Two steel straps hold a vehicle's flat fuel tank down on its frame. Something soft must lie between each strap and the tank, or the tank will rattle and lose its paint.

- Tank top: flat steel, 484 mm across, with folded edges of 4 mm outside radius.
- Strap: 40 mm wide. Bolted down, its inner face lies 6 mm above the tank.
- The tank holds 70 litres of diesel and sits on thin rubber pads. It must stay pressed down on rough tracks.
- It stays in place on the tank while the strap is off.
- -30 to +50 °C, splashed water.
- Needed: 300 a year.

The gap is fixed at 6 mm, so the liner has to be thicker than that and give way. Sponge sheet of 8 mm is squeezed by 2 mm, a quarter of its thickness. This keeps a steady press on the tank and takes up small errors in strap and tank. A hard strip would have to match the gap exactly.

The liner is a plain rectangle cut on the laser, which needs no die:
- 40 mm wide, as the strap is, so no free edge can curl up and tear.
- 470 mm long, which ends it 7 mm short of each side of the tank. It lies wholly on the flat, clear of the rounded edges.

It is glued to the tank, so it can't drop out when a mechanic takes the strap off.

CAD program (CadQuery, mm):

```python
"""Strap liner."""

import cadquery as cq

TANK_W = 480
STRAP_LINER_T = 8
STRAP_W = 40

result = cq.Workplane("XY").box(
    STRAP_W, TANK_W - 2 * 5, STRAP_LINER_T, centered=(True, True, False)
)
```
